A coating robot's forearm has a place for an optional tool connector, and on arms without one it must be closed against wash water and paint. The place is a flat round seat, 30 mm across, in an aluminium casting. From that seat an M8 hole runs 11.5 mm through to the inside, where wiring and motors lie, so nothing may stand out beyond its inner end. Round the hole's mouth is a recess, 12.1 mm across and 1.1 mm deep, for a 9 x 1.5 mm O-ring. Outside, the closure may stand up to 5 mm above the seat and should leave little for paint to cling to. Inside pressure stays below 0.3 bar. The closure is seldom removed; 300 are made a year.

Wash water and paint call for a metal that needs no coating, so I turn the cap in one piece from stainless 303 bar and passivate it.

The head is 29 mm across, which fills the 30 mm seat with 0.5 mm to spare all round and covers the O-ring's recess. At 3 mm thick it stays below the 5 mm limit, and a 0.8 mm chamfer breaks its rim.

The M8 stem is 11 mm long and ends 0.5 mm inside the hole. Under the head a relief, 6.2 mm in diameter and 2 mm long, goes below the thread's root. The head can therefore seat flat and squeeze the ring fully. Pressure is no concern: 0.03 N/mm² on a 12.1 mm circle is 3.4 N.

The top has no slot or hexagon to collect paint. The price is that it must be turned with a rubber-faced friction tool, which is acceptable for a part that is seldom removed.

The model, in build123d:

```python
"""Connector cap."""

from build123d import *

SOCKET_CAP = (29, 3)
CAP_THREAD = 8
CAP_STEM = 11
CAP_RELIEF = (6.2, 2)


def section(profile):
    return Face(Wire.make_polygon([(r, 0, z) for r, z in dict.fromkeys(profile)]))


def turned(profile, place=Location(), mode=Mode.ADD):
    """A profile (radius, z) revolved about the z axis of a place."""
    revolve(place * section(profile), Axis.Z.located(place), mode=mode)


CONNECTOR_CAP_PROFILE = [(0, -CAP_STEM), (CAP_THREAD / 2 - 0.9, -CAP_STEM), (CAP_THREAD / 2, 0.9 - CAP_STEM), (CAP_THREAD / 2, 0),
                         (SOCKET_CAP[0] / 2, 0), (SOCKET_CAP[0] / 2, SOCKET_CAP[1] - 0.8), (SOCKET_CAP[0] / 2 - 0.8, SOCKET_CAP[1]), (0, SOCKET_CAP[1])]

neck, relief = CAP_RELIEF[0] / 2, CAP_RELIEF[1]
with BuildPart() as cap:
    turned(CONNECTOR_CAP_PROFILE)
    turned([(neck, -relief), (CAP_THREAD, -relief), (CAP_THREAD, 0), (neck, 0)], mode=Mode.SUBTRACT)

result = cap.part
```
